A tall iron bracket on a robot's turret holds the foot of a levelling rod. The rod can tip it forward; this stay props it from the turret.

Datum: the bracket's front edge, on the axis of an M8 bolt that comes through it and reaches 14 mm on. x is forward, y toward the turret's middle, z up.

- The turret's milled seat lies at z = −12.5. It has M8 threads, 20 deep, at x = 46 and 92, y = 13.5.
- The bracket's edge is 25 mm wide, centred on the bolt.
- The arm's boss swings at a radius of 107 about x = 226, z = 67.5.
- The bracket pushes with up to 9 kN when the elbow drive stalls on its stop, and for a moment with perhaps three times that.
- 300 a year.

The push is mostly straight compression, so a plain block does the job: S235 flat bar, milled to 108 × 39 × 25 mm. Its end covers the full width of the bracket's edge, and 9 kN there is about 15 MPa.

The width follows from the offset. The bracket pushes 13.5 mm outside the line of the turret's screws, and the block has to reach both. That offset also turns the stay on its seat, so each M8 carries about 5 kN at a stall. This is some 140 MPa in shear, even with no friction counted. A threefold blow stays within what high-tensile screws bear.

The screw heads are sunk 9 mm into Ø14 pockets, with 16 mm of steel left under them. The end has an M8 thread 18 mm deep for the bracket's bolt. The far top corner stays 23 mm clear of the swinging boss.

The model, in build123d:

```python
"""Bracket stay. The origin is the middle of the underside of the robot's base; the brief's datum lies at (-56, -138.5, 322.5), with its axes the same way."""

import math
from typing import NamedTuple
from build123d import *

LEAD_IN = 0.5
DRILL_POINT = 140
PITCH = {3: 0.5, 4: 0.7, 5: 0.8, 6: 1, 8: 1.25, 10: 1.5, 12: 1.75, 16: 2}
TAP_DRILL = {3: 2.5, 4: 3.3, 5: 4.2, 6: 5, 8: 6.8, 10: 8.5, 12: 10.2, 16: 14}
CLEAR = {3: 3.4, 4: 4.5, 5: 5.5, 6: 6.6, 8: 9, 10: 11, 12: 13.5, 16: 17.5}
CENTRE = [(0, 0)]


class Cut(NamedTuple):
    """Like round features that open on one face, whose normal points at the tool."""

    kind: str  # drill, tap, ream, pocket (flat floor) or seat (bored to H7, with a lead-in)
    face: Plane
    at: list
    d: float
    depth: float
    over: float = 0  # metal above the face that is cleared too
    fine: float = 0  # a thread's pitch, where it isn't the coarse one
    sink: float = 0  # the mouth of a drilled hole's 90 degree countersink
    point: float = DRILL_POINT

    @property
    def pitch(self):
        return self.fine or PITCH[self.d]

    @property
    def core(self):
        return self.d - self.fine if self.fine else TAP_DRILL[self.d]


def tool_shape(cut):
    """What one feature of a cut takes away, as (radius, height) points."""
    r, top, z = cut.d / 2, cut.over, -cut.depth
    point = lambda d, z: [(d / 2, z), (0, z - d / 2 / math.tan(math.radians(cut.point / 2)))]
    mouth = [(0, top), (r + LEAD_IN, top), *([(r + LEAD_IN, 0)] if top else []), (r, -LEAD_IN)]
    if cut.kind == "drill":
        return [(0, top), *([(cut.sink / 2, 0), (r, r - cut.sink / 2)] if cut.sink else [(r, top)]), *point(cut.d, z)]
    if cut.kind == "tap":
        return [(0, top), (r, top), (r, z), (cut.core / 2, z), *point(cut.core, z - 2 * cut.pitch)]
    if cut.kind == "ream":
        return [*mouth, *point(cut.d, z - 1)]
    return [*(mouth if cut.kind == "seat" else [(0, top), (r, top)]), (r, z), (0, z)]


def turned(points, axis=Plane.XY):
    """A round solid about a plane's normal, from (radius, height) points; a third number rounds that corner."""
    return Solid.revolve(Plane(axis.origin, axis.x_dir, -axis.y_dir) * outline(points), 360, Axis(axis.origin, axis.z_dir))


def outline(points):
    """A face through (x, y) points; a third number rounds that corner."""
    face = Face(Wire.make_polygon([p[:2] for p in points]))
    for x, y, r in [p for p in points if len(p) == 3]:
        face = face.fillet_2d(r, [face.vertices().sort_by_distance((x, y, 0))[0]])
    return face if face.normal_at().Z > 0 else -face


def machine(*cuts):
    """Takes the cuts out of the part that is being built."""
    add([turned(tool_shape(cut)).moved(place) for cut in cuts for place in places(cut)], mode=Mode.SUBTRACT)


def places(cut, lift=0.0):
    """Where the features of a cut lie; lift is along the face's normal."""
    return [cut.face.location * Pos(u, v, lift) for u, v in cut.at]


def up(z, plane=Plane.XY):
    return plane.offset(z)


def block(x0, x1, y0, y1, z0, z1):
    return Solid.make_box(x1 - x0, y1 - y0, z1 - z0, Plane((x0, y0, z0)))


BOX_X = (-50, 66)
BOX_TOP = 310
PAD_OUT = 126
STAY_OUT = (112, 151)
STAY_TAPS = Cut("tap", up(BOX_TOP), [(-10, -125), (36, -125)], 8, 20)
BRACKET_OUT = 151
BRACKET_EDGE = BOX_X[0] - 6
STAY_H = 25
STAY_BOLT = Plane((-92, BOX_TOP + STAY_H / 2, (PAD_OUT + BRACKET_OUT) / 2), z_dir=(-1, 0, 0))
STAY_X = (BRACKET_EDGE, 52)
STAY_SPOTS = Cut("pocket", up(BOX_TOP + STAY_H), STAY_TAPS.at, 14, 9)
STAY_HOLES = Cut("drill", STAY_SPOTS.face, STAY_TAPS.at, CLEAR[8], STAY_H + 1)
STAY_END_TAP = Cut("tap", Plane((BRACKET_EDGE, -STAY_BOLT.origin.Z, STAY_BOLT.origin.Y), z_dir=(-1, 0, 0)), CENTRE, 8, 18)

with BuildPart() as stay:
    add(block(*STAY_X, -STAY_OUT[1], -STAY_OUT[0], BOX_TOP, BOX_TOP + STAY_H))
    machine(STAY_SPOTS, STAY_HOLES, STAY_END_TAP)

result = stay.part
```
